Two 6003 bearings in a drone's motor stand 14 mm apart on a 17 mm shaft, and this part keeps their inner rings at that distance while an M10 nut clamps the stack with up to 8 kN. The inner rings are 22.8 mm across at their faces; round the spacer, and not turning with it, lies an aluminium sleeve of 30 mm bore that sets the outer rings the same 14 mm apart. It spins at up to 2,500 rpm, and 80,000 are needed a year.

The job is a plain ring whose two faces are square and whose length matches the outer sleeve's. If the lengths differ, the nut pulls the balls sideways against their tracks. I make it of 6061-T6 because the sleeve is aluminium too, and both then grow alike as the motor warms.

The bore is 17.4 mm, 0.2 mm clear of the shaft all round, so the bearings alone centre the shaft. The outside is 22 mm: it bears on the inner ring's face but stays 0.4 mm inside its edge, away from the seal, and 4 mm from the still sleeve. That leaves 142 mm² under the nut's force, 8,000 / 142 = 56 MPa, about a fifth of the alloy's yield.

It is turned from tube, so little metal is cut away, and parted off to 14 mm.

The part in build123d (millimetres):

```python
"""Inner spacer."""

import math
from build123d import *

BEARING_W = 10
BEARING_Z = (38, 62)


def outline(points):
    """A sketch on XY through corners (x, y) or (x, y, radius)."""
    corners, turns = [Vector(p[0], p[1]) for p in points], []
    for k, p in enumerate(points):
        c = corners[k]
        a, b = (corners[k - 1] - c).normalized(), (corners[(k + 1) % len(points)] - c).normalized()
        radius, half = p[2] if len(p) > 2 else 0, math.radians(a.get_angle(b)) / 2
        turns.append((c + a * (radius / math.tan(half)), c + (a + b).normalized() * (radius / math.sin(half) - radius), c + b * (radius / math.tan(half))) if radius else (c,))
    edges = []
    for this, after in zip(turns, turns[1:] + turns[:1]):
        if len(this) == 3:
            edges.append(Edge.make_three_point_arc(*this))
        if (after[0] - this[-1]).length > 1e-6:
            edges.append(Edge.make_line(this[-1], after[0]))
    return Face(Wire(edges))


def turned(profile):
    """The outline (radius, z), revolved about Z."""
    return Solid.revolve(Plane.XZ * outline(profile), 360, Axis.Z)


def sleeve(outside, bore, z0, z1):
    return turned([(bore / 2, z0), (outside / 2, z0), (outside / 2, z1), (bore / 2, z1)])


SPACER_LENGTH = BEARING_Z[1] - BEARING_Z[0] - BEARING_W
INNER_SPACER = (22, 17.4)


def make_ring(outside, bore, height):
    with BuildPart() as ring:
        add(sleeve(outside, bore, 0, height))
    return ring.part


result = make_ring(*INNER_SPACER, SPACER_LENGTH)
```
